- Lower end of a gantry's moving upright: the customer's tool bolts on here.
- Datum: the profile's lower end face, centre line and back; profile 90 × 45.
- Tool pattern, about the point 0, 22: four M6 on 38 × 30, two 5 H7 dowels 56 apart.
- Profile holes: M5 at ±36.5, 6 and ±38, 36; 4 mm dowels at ±28, 4.5.
- Profile T-slots: one in each side, 6 from the back, with a 3.2 mm mouth.
- The ball screw ends at 0, 22. Its 6000 bearing (26 × 8) lies from 1 to 9 below the face and needs 1 mm of float; the journal reaches 12.
- Buffers with 6 mm M4 studs at ±26.5, 32. The carriage can push them away from the profile with 4,154 N.
- A front cover rests 42 from the back, M3 at ±12, 5 above the end face.
- Tool load: 5 kg hanging, 1,388 N upward.
- Chips and dust come from below. 200 a year.

Pressing pushes the block against the profile's end, so the screws do not feel it. Their worst case is the carriage driven into the buffers, 32 mm from the back. The M5 pair at 36 then takes 26/30 of 4,154 N: 1,800 N a screw, or 127 MPa.

The block is 24 mm thick. From inside, a 26 mm bore 10 mm deep holds the bearing with its float, and a 22 mm bore to 14 mm clears the journal. The remaining 10 mm stays closed, so nothing comes through the block to the bearing. Dust can still get into the profile by the 6 mm slots on both sides of the front cover, and fall on the bearing from above, so this must be a sealed one, 6000-2RS.

From outside, the M6 threads are 12 mm deep, twice their diameter, because tools are changed often and the block is 6061. They stand 24 mm from the screw's axis and miss the bore.

Dowels fix the block to the profile, one in a hole and one in a slot. A 9 mm tongue reaches up under the front cover for its two screws. Everything is milled from one block.

CAD program (FreeCAD, mm):

```python
"""Tool block."""

import FreeCAD as App
import Part
from FreeCAD import Vector

PITCH = {3: 0.5, 4: 0.7, 5: 0.8, 6: 1.0}
CLEARANCE = {3: 3.4, 4: 4.5, 5: 5.5, 6: 6.6}
COUNTERBORE = {3: 6.0, 4: 7.5, 5: 9.5, 6: 11.0}
RUN_OUT = 2.5  # pitches drilled below a blind thread
LEAD_IN, SMALL_LEAD_IN, DOWEL_SLOT = 0.5, 0.3, 2
B6000 = (10, 26, 8)
STUD_L = 6
MODULE_W, MODULE_D, MODULE_SIDE, MODULE_MOUTH = 90, 45, 42, 31
MODULE_SLOT_Z = 6
NOTCH_W, NOTCH_L = 3, 8  # where the T-slots run out in the end blocks
RAIL_X = 28
MODULE_PORTS = [(-36.5, 6), (36.5, 6), (-38, 36), (38, 36)]
MODULE_DOWELS = [(-RAIL_X, 4.5), (RAIL_X, 4.5)]
MODULE_BUFFERS = [(-26.5, 32), (26.5, 32)]
COVER_T = 3
TONGUE_W, TONGUE_L, TONGUE_T, COVER_SCREW_X = 40, 9, 5.5, 12  # the cover's fixing
TOOL_BLOCK_L = 24
END_GRIP = 15
SCREW_Z = 22
TAIL_BEARING_Y = 1
TAIL_FLOAT = 1
TAIL_JOURNAL = 12
RETAINER_BORE = 22
TOOL_SCREWS = [(x, SCREW_Z + z) for x in (-19, 19) for z in (-15, 15)]  # 4 x M6 on 38 x 30
TOOL_DOWELS = [(-28, SCREW_Z), (28, SCREW_Z)]  # 2 x 5 H7
UP = Vector(0, 0, 1)
RIGHT = Vector(1, 0, 0)
REAR = Vector(0, 1, 0)
FRONT = Vector(0, -1, 0)


def facing(way, x=0, y=0, z=0):
    """A place whose own z points that way."""
    return App.Placement(Vector(x, y, z), App.Rotation(RIGHT, way.cross(RIGHT), way, "ZXY"))


def on_top(z, points):
    return [facing(UP, x, y, z) for x, y in points]


def on_end(y, points, way):
    return [facing(way, x, y, z) for x, z in points]


def mirrored(half):
    """A whole outline from its right half."""
    return half + [(-x, z) for x, z in reversed(half)]


def cut_at(part, places, tool):
    return part.cut([tool.transformed(place.toMatrix()) for place in places])


def drill(part, places, d, depth):
    return cut_at(part, places, Part.makeCylinder(d / 2, depth, Vector(0, 0, 0), Vector(0, 0, -1)))


def tap(part, places, size, depth, through=False):
    part = drill(part, places, size, depth)
    if not through:
        part = drill(part, places, size - PITCH[size], depth + RUN_OUT * PITCH[size])
    return part


def counterbore(part, places, size, head_depth, depth):
    part = drill(part, places, CLEARANCE[size], depth)
    return drill(part, places, COUNTERBORE[size], head_depth)


def lead_in(part, places, d, size=LEAD_IN):
    cone = Part.makeCone(d / 2 + size, d / 2 - size, 2 * size, Vector(0, 0, 0), Vector(0, 0, -1))
    return cut_at(part, places, cone)


def seat(part, places, d, depth, chamfered=LEAD_IN):
    """A reamed or bored H7 hole with its lead-in."""
    part = drill(part, places, d, depth)
    return lead_in(part, places, d, chamfered)


def dowel_hole(part, places, d, depth):
    part = seat(part, places, d, depth, SMALL_LEAD_IN)
    return drill(part, places, d - 0.2, depth + 0.7)


def slot_wire(separation, d, z=0):
    """A slot along x, from the distance between its centres and its width."""
    c, r = separation / 2, d / 2
    return Part.Wire([
        Part.LineSegment(Vector(-c, -r, z), Vector(c, -r, z)).toShape(),
        Part.Arc(Vector(c, -r, z), Vector(c + r, 0, z), Vector(c, r, z)).toShape(),
        Part.LineSegment(Vector(c, r, z), Vector(-c, r, z)).toShape(),
        Part.Arc(Vector(-c, r, z), Vector(-c - r, 0, z), Vector(-c, -r, z)).toShape(),
    ])


def hole_and_slot(part, places, d, depth):
    """Takes a pair of dowels: the hole locates, and the slot only keeps the piece from turning."""
    part = dowel_hole(part, places[:1], d, depth)
    slot = Part.Face(slot_wire(DOWEL_SLOT, d)).extrude(Vector(0, 0, -depth))
    part = cut_at(part, places[1:], slot)
    mouth = Part.makeLoft(
        [slot_wire(DOWEL_SLOT, d + 2 * SMALL_LEAD_IN), slot_wire(DOWEL_SLOT, d, -SMALL_LEAD_IN)], True, True
    )
    return cut_at(part, places[1:], mouth)


def cover_screws(length):
    return [(x, y) for y in (-TONGUE_L / 2 - 0.5, TONGUE_L / 2 + 0.5 - length) for x in (-COVER_SCREW_X, COVER_SCREW_X)]


def end_block(length):
    """What all end blocks have; the face that meets the profile is at y = 0, the outer one at +y."""
    under = MODULE_D - COVER_T
    outline = mirrored([(MODULE_W / 2, 0), (MODULE_W / 2, MODULE_SIDE), (MODULE_MOUTH, MODULE_D)])
    points = [Vector(x, 0, z) for x, z in outline]
    block = Part.Face(Part.makePolygon(points + points[:1])).extrude(REAR * length)
    corners = [
        e for e in block.Edges
        if abs(abs(e.CenterOfMass.x) - MODULE_W / 2) < 1e-4 and abs(e.CenterOfMass.y - length / 2) < 1e-4
    ]
    block = block.makeFillet(1, corners)
    # tongue under the cover
    tongue = Part.makeBox(TONGUE_W, TONGUE_L, TONGUE_T, Vector(-TONGUE_W / 2, -TONGUE_L, under - TONGUE_T))
    block = block.fuse(tongue).removeSplitter()
    notches = on_end(0, [(-MODULE_W / 2, MODULE_SLOT_Z), (MODULE_W / 2, MODULE_SLOT_Z)], FRONT)
    block = cut_at(block, notches, Part.Face(slot_wire(NOTCH_W, NOTCH_W)).extrude(Vector(0, 0, -NOTCH_L)))
    block = tap(block, on_top(under, cover_screws(0)[:2]), 3, TONGUE_T, through=True)
    block = counterbore(block, on_end(length, MODULE_PORTS, REAR), 5, length - END_GRIP, length)
    block = hole_and_slot(block, on_end(0, MODULE_DOWELS, FRONT), 4, 6.5)
    return tap(block, on_end(0, MODULE_BUFFERS, FRONT), 4, STUD_L + 1.5)


block = end_block(TOOL_BLOCK_L)
block = seat(block, [facing(FRONT, 0, 0, SCREW_Z)], B6000[1], TAIL_BEARING_Y + B6000[2] + TAIL_FLOAT)
block = drill(block, [facing(FRONT, 0, 0, SCREW_Z)], RETAINER_BORE, TAIL_JOURNAL + 2)
block = tap(block, on_end(TOOL_BLOCK_L, TOOL_SCREWS, REAR), 6, 12)
block = dowel_hole(block, on_end(TOOL_BLOCK_L, TOOL_DOWELS, REAR), 5, 8)

result = block
Part.show(result)
```
